This is the long bone of a walking robot's leg, from knee to ankle. A robot has six. Keep it light: the lift motors have hardly any torque to spare.

Distances run along the leg from its lift axis.
- Two side bars, 8 mm apart, hold it with M2.5 cross screws at 24 and 58 mm. A lever fills the space between them up to 10 mm.
- The ankle fitting has a plug of 5.9 mm diameter, 10 mm long, behind a shoulder of 8 mm at 151 mm. A 2 mm spring pin crosses both at 146 mm, parallel to the lift axis.
- A touch switch sits on an upright 3 mm pin at 98 mm and on a cradle of 8.2 mm bore at 121.65 mm. A 2 mm pin places the cradle from below.
- The ankle fitting, the upright pin and the cradle are bonded to the bone with epoxy, and want play for it: about 0.1 mm on the diameter, and 0.2 mm at the cradle.

The foot, at 162 mm, pushes up with 6.1 N. The cross screws are tightened over a 5.9 mm core that we supply.

The plug, the core and the cradle all suit a round tube of 8 mm outside and 6 mm inside, and that is a stock size in aluminium. Sawn to 132 mm it weighs about 8 g, where solid bar would weigh 18 g.

It runs from 19 mm, which leaves 5 mm beyond the first screw's centre, to the ankle's shoulder at 151 mm. All other features are drilled in one jig, so the pins stay square to each other: 2.7 mm for the knee screws, 3.1 mm for the switch's pin, 2.1 mm through the lower wall only for the cradle, and 2 mm for the spring pin.

The knee holes lie on the neutral axis and cost little strength. The upright 3.1 mm hole cuts the top and bottom walls, so the weakest section is there. With 64 mm of lever, 6.1 x 64 = 390 N mm on about 17 mm³ gives 23 MPa, a small part of what 6061-T6 bears. The foot sags about 0.24 mm from the bending beyond the knee.

The model, in build123d:

```python
"""Shank."""

from math import atan2, cos, degrees, radians, sin, sqrt
from build123d import *

V3_HOLES = (22.2, 10.3)
V3_SKEW = degrees(atan2(V3_HOLES[1], V3_HOLES[0]))  # of the line through its screws
V3_PITCH = sqrt(V3_HOLES[0] ** 2 + V3_HOLES[1] ** 2)
PIN_D = 2
CLEAR = {1.6: 1.8, 2: 2.2, 2.2: 2.4, 2.5: 2.7, 3: 3.2}
KNEE_SCREWS = (24, 58)
SHANK_D, SHANK_WALL, SHANK_ENDS = 8, 1, (19, 151)
BUMP_PIN_X = 98
BUMP_SKEW = 10
BUMP_PIN_D = 3
SLIP = 0.1
TONGUE_PLUG = 10
TONGUE_PIN_X = SHANK_ENDS[1] - TONGUE_PLUG / 2  # a cross pin keeps the ankle's axis level
DOWN = (Align.CENTER, Align.CENTER, Align.MAX)
ALONG_Y = (-90, 0, 0)


def polar(radius, angle):
    return radius * cos(radians(angle)), radius * sin(radians(angle))


BUMP_SCREW = polar(V3_PITCH, V3_SKEW - BUMP_SKEW)  # from the pin, along the leg and across it
SADDLE_X = BUMP_PIN_X + BUMP_SCREW[0]

with BuildPart() as shank:
    with BuildSketch(Plane.YZ.offset(SHANK_ENDS[0])):
        Circle(SHANK_D / 2)
        Circle(SHANK_D / 2 - SHANK_WALL, mode=Mode.SUBTRACT)
    extrude(amount=SHANK_ENDS[1] - SHANK_ENDS[0])
    with Locations(*[Location((x, 0, 0), ALONG_Y) for x in KNEE_SCREWS]):
        Hole(CLEAR[2.5] / 2)
    with Locations((BUMP_PIN_X, 0, 0)):
        Hole((BUMP_PIN_D + SLIP) / 2)
    with Locations((SADDLE_X, 0, 0)):
        Cylinder((PIN_D + SLIP) / 2, SHANK_D, align=DOWN, mode=Mode.SUBTRACT)
    with Locations(Location((TONGUE_PIN_X, 0, 0), ALONG_Y)):
        Hole(PIN_D / 2)

result = shank.part
```
